A prosthetic hand turns on its wrist housing, and its wires allow one whole turn but no more. Design the loose piece that ends the turn at exactly 360°. It lies in a round track in the housing's top face, Ø33 to Ø42.4 and 1.5 mm deep, with the hand's flange 0.3 mm above. A Ø2 pin under the flange runs round the track at 17.8 mm radius and reaches to 0.3 mm above its floor.

The track's inner wall has one gap, 9.3 mm wide at 15.4 mm from the axis and reaching in to 12.4 mm; its flanks flare outward by 9.7° each. If the wrist's friction is lost, the payload's 1.5 N m puts 85 N on the pin. It is dry under a glove, and we need 600 a year.

A fixed stop would cost the width of pin and stop, about 19° of the turn. A ring that the pin pushes across the gap gives it back. The tab is 4 mm wide: half of tab and pin together is 3 mm, and at 17.8 mm radius that is 9.7°, just what the ring swings each way. Its straight sides then lie flat on the gap's flanks.

The ring is Ø42 outside, 0.2 mm clear of the track all round, and Ø38.6 inside, which lets the pin pass with 0.5 mm to spare. The tab reaches in to 14.9 mm, past the track's inner wall. At 85 N it bends with about 50 MPa.

It is flat, so it is laser-cut from 1.5 mm hard stainless strip and tumbled. That thickness fills the track's depth and leaves the 0.3 mm under the flange free.

The model, in build123d:

```python
"""Stop ring."""

from build123d import *

WASHER_PLAY = 0.2
TRACK_D = (33, 42.4)
STOP_RING_BORE, STOP_RING_T, STOP_TAB_W, STOP_TAB_R = 38.6, 1.5, 4, 14.9

with BuildPart() as ring:
    with BuildSketch():
        Circle(TRACK_D[1] / 2 - WASHER_PLAY)
        Circle(STOP_RING_BORE / 2, mode=Mode.SUBTRACT)
        with Locations((0, STOP_TAB_R)):
            Rectangle(STOP_TAB_W, STOP_RING_BORE / 2 + 1 - STOP_TAB_R, align=(Align.CENTER, Align.MIN))
    extrude(amount=STOP_RING_T)

result = ring.part
```
